In a board conveyor, a small air cylinder pulls this piece 5 mm toward the board to press it against the opposite rail with 24 N. Measure back from the rail's guiding face and up from the belt. The piece works through a notch in the 9.53 mm thick rail, 122 mm wide and open from 0.6 to 4.0 mm high, where a fixed lip closes it. The cylinder's moving plate has its rear face 42.03 mm back; it is 20 mm wide, spans heights −17.5 to −2.5, and has two M3 threads 8 mm apart at −10. The board's edge stands 0.5 mm clear of the guiding face. A 1.6 mm board must be met while it lies on the belt, and boards of 0.6 to 2 mm once lifted against the lip. Indoor use, 300 a year.

The piece must be thin enough for a 3.4 mm notch, yet deep enough to catch a board at either height. I take 2.66 mm stainless 304, laser-cut, bent once, tumbled and passivated, so the rubbing edge has no coat to shed.

Its top runs 0.2 mm under the lip, at 3.8 mm. It therefore catches 0.4 mm of a lifted 0.6 mm board. Its underside, at 1.14 mm, overlaps a 1.6 mm board on the belt by 0.46 mm; 1.9 mm sheet would pass over it.

The nose is 120 mm wide to spread the push, and tapers to 20 mm at the cylinder. At rest it lies 3 mm behind the guiding face, so it meets the board after 3.5 mm and keeps 1.5 mm of stroke. The leg behind the plate sees 24 N × 12.5 mm = 0.3 N·m, about 21 MPa across its screw holes. Its 4 mm holes let the height be set by 0.5 mm each way.

CAD program (build123d, mm):

```python
"""Edge pusher. Reaches through the moving rail, just under its lip, and presses the board against the fixed rail.

y = 0 is the moving rail's guiding face, with +y away from the board; z = 900 is the top of the belt."""

from itertools import pairwise
from build123d import *

UP = (0, 0, 1)
RIGHT = (1, 0, 0)
AFT = (0, 1, 0)
ORIGIN = (0, 0, 0)
CUT = Mode.SUBTRACT


def grid(xs, ys, zs):
    """Every point of a pattern; each coordinate is one number or several."""
    xs, ys, zs = ([v] if isinstance(v, (int, float)) else v for v in (xs, ys, zs))
    return [(x, y, z) for x in xs for y in ys for z in zs]


def about(half, middle=0):
    return middle - half, middle + half


RAIL = 9.53
RAIL_Z = (850, 904)
CLAMP_X = -150
CLAMP_Z = 890
PUSHER = (60, 3)
PUSHER_SHEET = 2.66
PUSHER_TOP = RAIL_Z[1] - 0.2
CLAMP_PLATE = (10, (27.5, 32.5))
PUSHER_SCREWS = grid(about(4), 0, CLAMP_PLATE[1][1])
CLAMP_AT = Location(Plane((CLAMP_X, RAIL, CLAMP_Z), x_dir=RIGHT, z_dir=AFT))


def facing(way, points):
    return [Location(Plane(tuple(p), z_dir=way)) for p in points]


def rods(d, way, points, length, mode=Mode.ADD):
    with Locations(*facing(way, points)):
        Cylinder(d / 2, length, align=(Align.CENTER, Align.CENTER, Align.MIN), mode=mode)


def outline(corners):
    """A sketch through corners (u, v) or (u, v, radius)."""
    if sum(a[0] * b[1] - b[0] * a[1] for a, b in pairwise([*corners, corners[0]])) < 0:
        corners = corners[::-1]
    with BuildSketch(mode=Mode.PRIVATE) as sketch:
        Polygon(*[c[:2] for c in corners], align=None)
        for u, v, *radius in corners:
            if any(radius):
                fillet(sketch.vertices().sort_by_distance((u, v, 0))[0], radius[0])
    return sketch.sketch


def prism(axis, corners, span, mode=Mode.ADD, at=(ORIGIN,), draft=0):
    """Extrudes an outline from span[0] to span[1]. Along x it is drawn in y, z; along y in x, z; along z in x, y."""
    plane, way = {"x": (Plane.YZ, Vector(RIGHT)), "y": (Plane.XZ, Vector(AFT)), "z": (Plane.XY, Vector(UP))}[axis]
    face = (Pos(way * span[0]) * plane.location * outline(corners)).face()
    amount = (span[1] - span[0]) * plane.z_dir.dot(way)
    solid = extrude(face if amount > 0 else -face, abs(amount), taper=draft, mode=Mode.PRIVATE)
    with Locations(*at):
        add(solid, mode=mode)


def faces_of_strip(points, t, radii=None):
    """Both faces of bent sheet whose metal lies to the left of the points; the inside radii are one thickness unless given."""
    ways = [(Vector(b) - Vector(a)).normalized() for a, b in pairwise(points)]
    near, far = [], []
    for point, before, after, r in zip(points, [ways[0], *ways], [*ways, ways[-1]], [0, *(radii or [t] * (len(points) - 2)), 0]):
        mitre = Vector(UP).cross(before + after) * (t / (1 + before.dot(after)))
        outer, inner = (r + t, r) if r else (0, 0)
        turns_left = before.cross(after).Z > 0
        near.append((*point, outer if turns_left else inner))
        far.append((point[0] + mitre.X, point[1] + mitre.Y, inner if turns_left else outer))
    return near, far


def strip(points, t, radii=None):
    near, far = faces_of_strip(points, t, radii)
    return near + far[::-1]


def moved(place, points):
    return [tuple((place * Pos(*p)).position) for p in points]


(half, nose), (neck, (_, seat)) = PUSHER, CLAMP_PLATE
back, top, sheet = RAIL + seat, PUSHER_TOP, PUSHER_SHEET
side = [(half, nose, 2), (half, RAIL + 5, 2), (neck, back - 6)]
with BuildPart() as pusher:
    prism("x", strip([(back + sheet, CLAMP_Z - 7), (back + sheet, top), (back - 10, top)], sheet), about(neck))
    prism("z", side + [(-c[0], *c[1:]) for c in side[::-1]], (top - sheet, top))
    rods(4, AFT, moved(Pos(-CLAMP_X, 0) * CLAMP_AT, PUSHER_SCREWS), sheet, CUT)  # wide, so that its height can be set

result = pusher.part
```
